Two brass service valves, where installers connect the copper lines of an air-conditioner, need a firm seat at the cabinet's right side. In mm: x right from the cabinet's middle, y back from the front, z up.

- Valve flanges seat at x = 381, centred on y = 225, z = 95 and 155, each on two M4 screws 40 apart vertically. A brazed stub up to 12.5 thick passes inward from each.
- Flare nuts are tightened with up to 40 N·m about an axis along y.
- The floor is at z = 19, with M5 studs at x = 367, y = 205 and 255.
- The side panel's inner face is at x = 388.4. Its screws enter at z = 203, y = 203 and 233, and a plastic cover's at z = 203, y = 260.
- A compressor that shakes on rubber stands inward of it, at y < 187.
- Damp, outdoors; 200,000 a year.

Torque from the flare nuts decides this part. Held at the floor and at the panel's screws, the bracket sees up to about 30 N·m of bending at the upper valve. Flat 1.5 mm sheet, 83 mm wide and weakened by the stub's hole, has a section modulus of some 25 mm³ and would fold. Flanges of about 14 mm turned inward along both sides raise it to some 180 mm³. The stress is then about 165 MPa, some six tenths of the steel's 270 MPa tensile strength, so a sample must be tested.

I punch and bend it from galvanised DX51D in a progressive die. The foot turns inward onto the studs. At z = 189 the sheet steps out to the side panel and rises 26 mm as a tab for the panel's and cover's screws.

Holes of 16 mm clear the stubs. All M4 screws hold in drawn collars, 2.8 mm deep, so no loose nuts are needed behind the valves.

The model, in OpenSCAD:

```openscad
// Valve bracket. Its side flanges bear the torque of the flare nuts.

$fn = 96;
eps = 0.01;

W = 780;
T = 0.8;
PAN_T = 1;
BRACKET_T = 1.5;
COLLAR_H = 1.3;  // of a drawn screw hole
PAN_Z = 18;
FLOOR = PAN_Z + PAN_T;
SIDE = W / 2 - T;  // outer face of the side panel
VALVE_COVER = [222, 124, 110, 140, 53, 38];  // y, z, width, height, depth, ears off the middle
COVER_EAR = 9;
REV_Y = 225;
VALVE_X = 381;
GAS_Z = 95;
LIQUID_Z = 155;
VALVE_PITCH = 40;
VALVE_Y = 230;
VALVE_BRACKET_W = 82;
VALVE_STEP = 189;
PILOT = 3.6;
M5_CLEAR = 6;

web_in = VALVE_X - BRACKET_T;
web_out = VALVE_X;
tab_in = SIDE - T - BRACKET_T;
tab_out = SIDE - T;
foot_end = VALVE_X - BRACKET_T / 2 - 24;
flange_end = VALVE_X - BRACKET_T / 2 - 14;
foot_top = FLOOR + BRACKET_T;
step_low = pair(VALVE_STEP, BRACKET_T)[0];
step_high = pair(VALVE_STEP, BRACKET_T)[1];
tab_top = VALVE_STEP + 26;

front_out = pair(VALVE_Y, VALVE_BRACKET_W + BRACKET_T)[0];
back_out = pair(VALVE_Y, VALVE_BRACKET_W + BRACKET_T)[1];
front_in = pair(VALVE_Y, VALVE_BRACKET_W - BRACKET_T)[0];
back_in = pair(VALVE_Y, VALVE_BRACKET_W - BRACKET_T)[1];
flange_low = FLOOR + 6;
flange_high = VALVE_STEP - 6;

ear_y = VALVE_COVER[0] + VALVE_COVER[5];
ear_z = VALVE_COVER[1] + VALVE_COVER[3] / 2 + COVER_EAR;

inner_r = BRACKET_T;
outer_r = 2 * BRACKET_T;

function pair(middle, pitch) = [middle - pitch / 2, middle + pitch / 2];

function unit(v) = v / norm(v);

function xy(p) = [p[0], p[1]];

// Round the square corners that have a radius as their third number.
function bend(points) = [
    for (i = [0 : len(points) - 1])
        let (
            n = len(points),
            p = xy(points[i]),
            r = len(points[i]) == 3 ? points[i][2] : 0,
            u = unit(xy(points[(i + n - 1) % n]) - p),
            v = unit(xy(points[(i + 1) % n]) - p),
            steps = $fn / 4
        )
        each r == 0
            ? [p]
            : [for (k = [0 : steps])
                let (a = 90 * k / steps)
                p + r * (u * (1 - sin(a)) + v * (1 - cos(a)))]
];

// Holes for screws to hold in, from the face at x, each with a collar on the far side.
module drawn_holes(x, points) {
    depth = BRACKET_T + COLLAR_H;
    difference() {
        union() {
            children();
            for (p = points)
                translate([x, p[0], p[1]])
                    rotate([0, -90, 0])
                        cylinder(d = PILOT + BRACKET_T, h = depth);
        }
        for (p = points)
            translate([x + eps, p[0], p[1]])
                rotate([0, -90, 0])
                    cylinder(d = PILOT, h = depth + 2 * eps);
    }
}

// Foot, web, step and tab
module strap() {
    translate([0, VALVE_Y, 0])
        rotate([90, 0, 0])
            linear_extrude(VALVE_BRACKET_W - 10, center = true)
                polygon(bend([
                    [foot_end, FLOOR],
                    [web_out, FLOOR, outer_r],
                    [web_out, step_low, inner_r],
                    [tab_out, step_low, outer_r],
                    [tab_out, tab_top],
                    [tab_in, tab_top],
                    [tab_in, step_high, inner_r],
                    [web_in, step_high, outer_r],
                    [web_in, foot_top, inner_r],
                    [foot_end, foot_top],
                ]));
}

// Web with the side flanges
module channel() {
    translate([0, 0, flange_low])
        linear_extrude(flange_high - flange_low)
            polygon(bend([
                [flange_end, front_out],
                [web_out, front_out, outer_r],
                [web_out, back_out, outer_r],
                [flange_end, back_out],
                [flange_end, back_in],
                [web_in, back_in, inner_r],
                [web_in, front_in, inner_r],
                [flange_end, front_in],
            ]));
}

module valve_holes() {
    for (z = [GAS_Z, LIQUID_Z])
        translate([web_in - eps, REV_Y, z])
            rotate([0, 90, 0])
                cylinder(d = 16, h = BRACKET_T + 2 * eps);
}

module stud_holes() {
    for (y = pair(VALVE_Y, 50))
        translate([VALVE_X - 14, y, FLOOR - eps])
            cylinder(d = M5_CLEAR, h = BRACKET_T + 2 * eps);
}

module bracket() {
    // Screw holes for the valves, the side panel and the valve cover
    drawn_holes(tab_out, [for (y = concat(pair(VALVE_Y - 12, 30), [ear_y])) [y, ear_z]])
        drawn_holes(web_out, [for (level = [GAS_Z, LIQUID_Z]) for (z = pair(level, VALVE_PITCH)) [REV_Y, z]])
            difference() {
                union() {
                    strap();
                    channel();
                }
                valve_holes();
                stud_holes();
            }
}

bracket();
```
